Three upright motors in a toy drone each sit in an open-bottomed cup and need something to hold them up and guide their wires, 300,000 pieces a year. Taking the cup's lower rim as zero on the motor's axis, the cup is 9.1 mm across and the 7 mm motor stands out 6.7 mm below it, with two 0.5 mm leads leaving the middle of its end face; the leads must turn with a bend radius of 1.5 mm and go up into a spoke channel at 0 degrees. The cup offers barbs 1.2 mm wide at 60, 180 and 300 degrees, out to 5.3 mm radius with flat tops at +2.5 mm, and 1.5 mm posts at 120 and 240 degrees on a 5.4 mm radius, ending at -2 mm below slim spokes. The undersides of all three spokes lie at +2 mm out to 5.6 mm radius, step up to +3.8 mm at 6.5 mm, and rise from there to +9.5 mm at 30 mm. From +2 mm up, two ribs on the cup at each barb, 3.6 mm across the pair, end in flat faces 4.74 mm from the axis, with their outer corners at 5.07 mm radius. The part takes the push when a propeller is pressed onto the shaft, and the 3 g motor's weight in a 2 m fall.

The leads leave the middle of the end face, so the cap may only touch its rim. I bore a well 5.2 mm across and 1.8 mm deep in the floor, which leaves a ledge about 0.9 mm wide under the can. A duct on the 0 degree side takes the leads from the well up to the spoke.

Three loops snap over the barbs, with 0.2 mm of play. Each is 0.95 mm thick and has to spring out 0.45 mm over about 4.7 mm, a strain of 1.5 x 0.95 x 0.45 / 4.7² = 3 %. PP takes that well, and ABS is near its limit, so the cap is PP. The wall is cut away behind each loop so that it bends over its full length.

The loops' slots are open downward, so blades in the tool form them and no slide is needed. Two sockets slip over the posts and stop the cap from turning. Small framed fins run out from them under the slim spokes.

The part in FreeCAD (millimetres):

```python
"""Motor cap. z = 0 lies 9.5 mm above the cup's lower rim, which is at CUP_FOOT."""

import math

import FreeCAD as App
import Part
from FreeCAD import Vector

WALL = 0.9  # PP fills this easily
DRAFT = 1
MOTOR_D = 7
MOTOR_L = 20
PEG_PLAY = 0.2
END_PLAY = 0.2
RING_BORE = 30
SPOKE_FOOT = [(0, -7.5), (5.6, -7.5), (6.5, -5.7), (RING_BORE, 0)]
SLIM_ANGLES, LATCH_ANGLES = (120, 240), (60, 180, 300)
CUP_FOOT = -9.5
MOTOR_FACE = 3.8
BARB_W = 1.2
BARB_TOP = -7
POST_X, POST_D, POST_FOOT = 5.4, 1.5, -11.5
LATCH_W, LATCH_X, LATCH_T, LATCH_TOP, LATCH_ROOT, LATCH_FOOT, LATCH_PLAY = 3.5, 4.85, 0.95, -5.7, -11.5, -12.5, 0.1
CAP_D, CAP_BORE, SOCKET_D, SOCKET_FOOT = 9.2, 7.15, 3.5, -13
FIN_T, FIN_FOOT, FIN_WINDOW_X, FIN_FOOT_X, FIN_TOP_X = 1.3, -11.4, 8.2, 9.3, 10.3
DUCT_X, DUCT_W = 6.6, 3.5
WELL_D, WELL_H, WELL_FLOOR = 5.2, 1.8, 0.8  # the leads leave the motor's end face, and turn in this well


def lean(height, angle=DRAFT):
    return abs(height) * math.tan(math.radians(angle))


def pin(at, d, z0, z1, draft=DRAFT):
    """A round boss or hole, d across at z0, that widens toward z1."""
    return Part.makeCone(d / 2, d / 2 + lean(z1 - z0, draft), abs(z1 - z0), Vector(*at, z0), Vector(0, 0, z1 - z0))


def polygon_face(corners):
    points = [Vector(*corner) for corner in corners]
    return Part.Face(Part.makePolygon(points + points[:1]))


def brick(x0, x1, y0, y1, z0, z1, draft=DRAFT):
    """A block with these sizes at z0, that widens toward z1."""
    more = lean(z1 - z0, draft)
    levels = [[(x0 - g, y0 - g, z), (x1 + g, y0 - g, z), (x1 + g, y1 + g, z), (x0 - g, y1 + g, z)] for z, g in ((z0, 0), (z1, more))]
    sides = [[levels[0][k - 1], levels[0][k], levels[1][k], levels[1][k - 1]] for k in range(4)]
    return Part.Solid(Part.Shell([polygon_face(corners) for corners in levels + sides]))


def prism(side_view, half):
    """An outline of x and z, drawn out to both sides."""
    return polygon_face([(x, -half, z) for x, z in side_view]).extrude(Vector(0, 2 * half, 0))


def turned(shape, angle):
    return shape.rotated(Vector(0, 0, 0), Vector(0, 0, 1), angle)


def under_spoke(x):
    """How high the cap's fins may reach."""
    (knee_x, knee_z), (end_x, end_z) = SPOKE_FOOT[2:]
    return knee_z + (x - knee_x) * (end_z - knee_z) / (end_x - knee_x) - LATCH_PLAY


def make_motor_cap():
    """Holds the motor up in its cup by the rim of its end face: three latch loops, two sockets with fins, and a well and a duct for the leads."""
    floor = MOTOR_FACE - MOTOR_L
    fin_edge = [(POST_X, FIN_FOOT), (FIN_FOOT_X, FIN_FOOT), (FIN_TOP_X, under_spoke(FIN_TOP_X)), (FIN_WINDOW_X + 0.2, under_spoke(FIN_WINDOW_X + 0.2)), (FIN_WINDOW_X, CUP_FOOT), (POST_X, CUP_FOOT)]
    duct_top = SPOKE_FOOT[0][1] - LATCH_PLAY

    upper, lower = [brick(0, FIN_TOP_X + 1, -FIN_T / 2, FIN_T / 2, CUP_FOOT, end, -DRAFT) for end in (0, SOCKET_FOOT)]
    fin = prism(fin_edge, FIN_T).common(upper.fuse(lower))

    cap = pin((0, 0), CAP_D, CUP_FOOT, floor - WALL, -DRAFT)
    bodies = [pin((0, 0), WELL_D + 2 * WALL, floor, floor - WELL_H - WELL_FLOOR, -DRAFT)]
    for start, end in ((0, floor - WELL_H - WELL_FLOOR), (LATCH_X - 0.1, duct_top)):
        bodies.append(brick(start, DUCT_X, -DUCT_W / 2, DUCT_W / 2, CUP_FOOT, end, -DRAFT))
    for angle in SLIM_ANGLES:
        bodies += [turned(shape, angle) for shape in (pin((POST_X, 0), SOCKET_D, SOCKET_FOOT, CUP_FOOT), fin)]
    cuts = []
    for angle in LATCH_ANGLES:
        for start, end in ((MOTOR_D / 2, LATCH_FOOT), (LATCH_X, LATCH_TOP)):
            bodies.append(turned(brick(start, LATCH_X + LATCH_T, -LATCH_W / 2, LATCH_W / 2, CUP_FOOT, end, -DRAFT), angle))
        cuts += [turned(shape, angle) for shape in (latch_slot(), latch_relief())]
    cuts += [pin((0, 0), CAP_BORE, floor, CUP_FOOT), pin((0, 0), WELL_D, floor - WELL_H, floor + 1)]
    cuts.append(brick(0, DUCT_X - WALL - 0.2, WALL + 0.2 - DUCT_W / 2, DUCT_W / 2 - WALL - 0.2, floor - WELL_H, duct_top + 1, DRAFT))
    for angle in SLIM_ANGLES:
        cuts.append(turned(pin((POST_X, 0), POST_D + PEG_PLAY, POST_FOOT - 0.4, CUP_FOOT + 1), angle))
    return cap.multiFuse(bodies).removeSplitter().cut(cuts).removeSplitter()


def latch_slot():
    return brick(LATCH_X - 0.1, LATCH_X + 2, -BARB_W / 2 - LATCH_PLAY, BARB_W / 2 + LATCH_PLAY, BARB_TOP + END_PLAY, LATCH_FOOT - 1, DRAFT)


def latch_relief():
    """The wall is cut away behind each latch, so that it bends over its whole length."""
    return brick(MOTOR_D / 4, LATCH_X, -LATCH_W / 2 - LATCH_PLAY, LATCH_W / 2 + LATCH_PLAY, CUP_FOOT, LATCH_ROOT, -DRAFT)


result = make_motor_cap()
Part.show(result)
```
